On each side of a plate magazine, a press-down grip works a latch inside a flat housing. This cap closes the housing's top. Datum: x outward from the magazine's side, y from its middle, z from its foot, in mm.
- The housing below ends at z 117; it is 67 wide and 15 deep, its sides leaning in 2 degrees.
- Tapping screws ST2.9 come from inside the magazine at y ±24, z 126, and reach 10 into the cap.
- The grip's tongue passes through: 32.6 wide, x 0.3 to 2.4, with 2 wide ribs along its edges out to x 12.
- The grip's round body, radius 31.5, is centred at z 181, 2 off the middle to either hand. It moves down 6.
- While the thumb presses the grip, a finger needs a hold here, for about 25 N upward.
- The next magazine leaves 17 in x.
- 600 a year, wiped with ethanol.

At 600 a year, a shell with bosses and a finger hold is best moulded, here in PC-ABS with a 2.2 mm skin and 2 degrees of draft. It continues the housing's 67 x 15 mm section, starts 0.5 mm above it and ends in an arch at z 149.

The pressed grip comes down to z 143.5. The arch is therefore scooped out at 40 mm radius to z 143, and one cap serves both hands.

The finger hold is a recess, 22.5 x 16 mm and 8.5 mm deep. With its skin it fits between the tongue's ribs, with under 1 mm on each side, and stays 1.9 mm clear of the tongue.

Two cored bosses take the screws. Their roots have only 0.55 mm radius, so that the visible face sinks less; the other inside corners have 1.1 mm. The bosses' walls are still 1.9 mm thick at the root, 88% of the skin where about 60% is the usual limit, so faint marks can show on a smooth face. The mould needs a fine texture there to hide them.

The model, in build123d:

```python
"""Housing cap."""

from build123d import *

CASE_T, CASE_Y, CASE_H, CAP_H, CAP_R, SEAM, SKIN, DRAFT = 15, 33.5, 117, 149, 24, 0.5, 2.2, 2
ROOT_R = SKIN / 2  # inside corners of the mouldings
CAP_BOSSES = [(-24, 126), (24, 126)]
TONGUE_Y = 16.3
GRIP_TRAVEL = 6
SCALLOP_R, RECESS_W, RECESS_H, RECESS_Z, RECESS_DEPTH = 40, 22.5, 16, 130, 8.5  # the scoop under the grip, then the hold for a finger
UP = (Align.CENTER, Align.CENTER, Align.MIN)


def span(x0, x1, y0, y1, **how):
    with Locations((x0, y0)):
        return Rectangle(x1 - x0, y1 - y0, align=Align.MIN, **how)


def case_outline(z0, z1, inset=0, r=0):
    with BuildSketch(Plane.YZ) as outline:
        span(inset - CASE_Y, CASE_Y - inset, z0, z1 - inset)
        if r:
            fillet(outline.vertices().group_by(Axis.Y)[-1], r - inset)
    return outline.sketch


def case_room(z0, z1, r=0):
    with BuildPart() as room:
        extrude(case_outline(z0, z1, SKIN, r), CASE_T - SKIN, taper=DRAFT)
        fillet(room.edges().group_by(Axis.X)[-1].sort_by(Axis.Z)[1:None if r else -1], ROOT_R)
    return room.part


def bosses(points):
    with Locations(Plane.YZ), Locations(*points):
        Cone(2.9, 3.05, CASE_T - 1, align=UP)
        Cone(1.25, 1.1, CASE_T - SKIN - 0.1, align=UP, mode=Mode.SUBTRACT)


def case_ends(z0, z1):
    """What lies between the two open ends of a case, which lean in for draft."""
    with BuildSketch(Plane.YZ) as ends:
        span(-50, 50, z0, z1)
    return extrude(ends.sketch, CASE_T + 1, taper=0.6, mode=Mode.PRIVATE)


def tongue_way():
    with BuildPart() as way:
        with BuildSketch(Plane.YZ):
            span(-TONGUE_Y - 3.5, TONGUE_Y + 3.5, CAP_H - 7, CAP_H + 12)
        extrude(amount=CASE_T - SKIN, taper=3)
        fillet(way.edges().group_by(Axis.X)[-1].filter_by(Axis.Z), ROOT_R)
    return way.part


def finger_recess(wall=0):
    with BuildPart() as recess:
        with BuildSketch(Plane.YZ.offset(CASE_T)):
            with Locations((0, RECESS_Z)):
                RectangleRounded(RECESS_W + 2 * wall, RECESS_H + 2 * wall, 4 + wall)
        extrude(amount=-RECESS_DEPTH - wall, taper=DRAFT)
        fillet(recess.edges().group_by(Axis.X)[0], ROOT_R + wall)
    return recess.part


with BuildPart() as cap:
    extrude(case_outline(CASE_H - 5, CAP_H, r=CAP_R), CASE_T, taper=DRAFT)
    fillet(cap.edges().group_by(Axis.X)[-1].sort_by(Axis.Z)[1:], 2.5)
    add([case_room(CASE_H - 10, CAP_H, CAP_R), tongue_way()], mode=Mode.SUBTRACT)
    add(case_ends(CASE_H + SEAM, CAP_H + 5), mode=Mode.INTERSECT)
    add(finger_recess(SKIN))
    add(finger_recess(), mode=Mode.SUBTRACT)
    for side, r in ((-2, ROOT_R), (-1, ROOT_R + SKIN)):  # the recess's root and its mouth
        fillet(cap.faces().filter_by(Axis.X).sort_by(Axis.X)[side].inner_wires()[0].edges(), r)
    bosses(CAP_BOSSES)
    fillet(cap.edges().filter_by_position(Axis.X, CASE_T - SKIN - 0.05, CASE_T - 1).filter_by(Edge.is_interior), ROOT_R / 2)  # small, so that the face sinks less
    with Locations(Plane.YZ), Locations((0, CAP_H - GRIP_TRAVEL + SCALLOP_R)):  # room for the pressed grip
        Cone(SCALLOP_R, SCALLOP_R + 0.5, CASE_T, align=UP, mode=Mode.SUBTRACT)

result = cap.part
```
